- First gear of a micro servo: passes the motor's torque to a moulded acetal wheel.
- Heights are from that wheel's underside, in mm.
- Wheel: 59 teeth, module 0.16, 20° pressure angle, profile shift -0.21, 9.82 across, 0.6 thick, axis 5.75 away. It must turn 4.9 times slower than the motor.
- Motor shaft: steel, 0.8 across, with a straight knurl of 0.9 at its end; tip at 1.2. The motor's nose ends at -0.4.
- Another wheel sweeps overhead at 1.7; the rotor can rise by 0.3.
- 1.1 mN·m at stall, up to 22,000 rpm, greased, indoors.
- 300,000 a year. The shop's finest hob is module 0.3.

A ratio of 4.9 to 59 teeth means 12 teeth, and at module 0.16 our hobs can't cut them. Drawn brass rod can be bought with the finished teeth on it, so the shop only faces, drills and parts it, then tumbles off the burrs.

The load is small: 1.1 mN·m at 0.96 mm radius is 1.1 N. The press fit matters more. The bore is 0.8 mm and the steel knurl of 0.9 mm bites into it, with 0.38 mm of brass left under the tooth roots. A plastic rim that thin would relax and slip. A cone 1 mm wide at the mouth starts the knurl straight.

The pinion is 1.4 mm long, from -0.2 to 1.2, flush with the shaft's end. It covers the wheel's whole face at rest. When the rotor rises by 0.3 mm it still covers 0.5 of the 0.6 mm, and clears the wheel overhead by 0.2 mm.

The part in build123d (millimetres):

```python
"""Motor pinion; z = 0 is its underside, at -0.2 in the brief's heights."""

from math import acos, cos, pi, radians, sin, tan
from build123d import *

OUTPUT_X, PIN_X, MOTOR_X = 5.8, 0, -5.75
MOTOR_SHAFT_D = 0.8
MESHES = [
    (0.16, 12, 59, 20, PIN_X - MOTOR_X),
    (0.18, 12, 52, 20, OUTPUT_X - PIN_X),
    (0.2, 13, 44, 22.5, OUTPUT_X - PIN_X),
    (0.25, 12, 34, 25, OUTPUT_X - PIN_X),
]
ROOT_ROOM = 0.06
ROOT_FILLET = 0.6  # least height of the root fillets, in modules; this pinion's reach the base circle, at 0.76
PINION_SHIFT, PINION_OD, WHEEL_OD = [0.4, 0.25, 0.3, 0.25], [2.35, 2.62, 3.11, 3.6], [9.82, 9.7, 9.3, 8.98]
PINION_L = 1.4
PINION_BORE = MOTOR_SHAFT_D
PINION_MOUTH = 1
UP = (Align.CENTER, Align.CENTER, Align.MIN)


def polar(radius, angle):
    return radius * cos(angle), radius * sin(angle)


def involute(angle):
    return tan(angle) - angle


def tooth_root(foot, root_r, slope):
    """Three tangent arcs across a gap on the X axis, from the feet of its flanks, which lean by slope, down to root_r."""
    bottom, corner = Vector(root_r, 0), Vector(root_r, foot.Y - (foot.X - root_r) * tan(slope))
    floor, chord, wall = (corner - bottom).length, (foot - bottom).length, (foot - corner).length
    knee = (foot * floor + corner * chord + bottom * wall) / (floor + chord + wall)  # where the arcs meet
    side = Edge.make_tangent_arc(knee, foot - bottom, foot)
    return [side.mirror(Plane.XZ), Edge.make_three_point_arc((knee.X, -knee.Y), bottom, knee), side]


def toothed(module, teeth, pressure, shift, tip_r, root_r, turn):
    """Involute outline with fully rounded roots and one tooth centred on the angle turn (degrees)."""
    pressure, pitch = radians(pressure), 2 * pi / teeth
    base_r = module * teeth / 2 * cos(pressure)
    base_half = (pi / 2 + 2 * shift * tan(pressure)) / teeth + involute(pressure)
    foot_r = max(root_r + ROOT_FILLET * module, base_r)
    radii = [foot_r + (tip_r - foot_r) * (k / 4) ** 1.5 for k in range(5)]
    half = [base_half - involute(acos(base_r / r)) for r in radii]
    rising, falling = ([Vector(polar(r, side * h)) for r, h in zip(radii, half)] for side in (-1, 1))
    gap = pitch / 2 - half[0]
    root = tooth_root(Vector(polar(foot_r, gap)), root_r, acos(base_r / foot_r) + gap)
    tooth = [Edge.make_spline(rising), Edge.make_three_point_arc(rising[-1], (tip_r, 0), falling[-1]), Edge.make_spline(falling[::-1]),
             *(edge.rotate(Axis.Z, 180 / teeth) for edge in root)]
    return Face(Wire([edge.rotate(Axis.Z, turn + k * 360 / teeth) for k in range(teeth) for edge in tooth]))


def pinion_outline(mesh, toward):
    """The small gear of a mesh, with a tooth toward its wheel."""
    module, teeth, _, pressure, centres = MESHES[mesh]
    root_r = centres - WHEEL_OD[mesh] / 2 - ROOT_ROOM
    return toothed(module, teeth, pressure, PINION_SHIFT[mesh], PINION_OD[mesh] / 2, root_r, toward)


with BuildPart() as pinion:
    extrude(pinion_outline(0, 0), PINION_L)
    Cylinder(PINION_BORE / 2, PINION_L, align=UP, mode=Mode.SUBTRACT)
    Cone(PINION_MOUTH / 2, 0, PINION_MOUTH / 2, align=UP, mode=Mode.SUBTRACT)

result = pinion.part
```
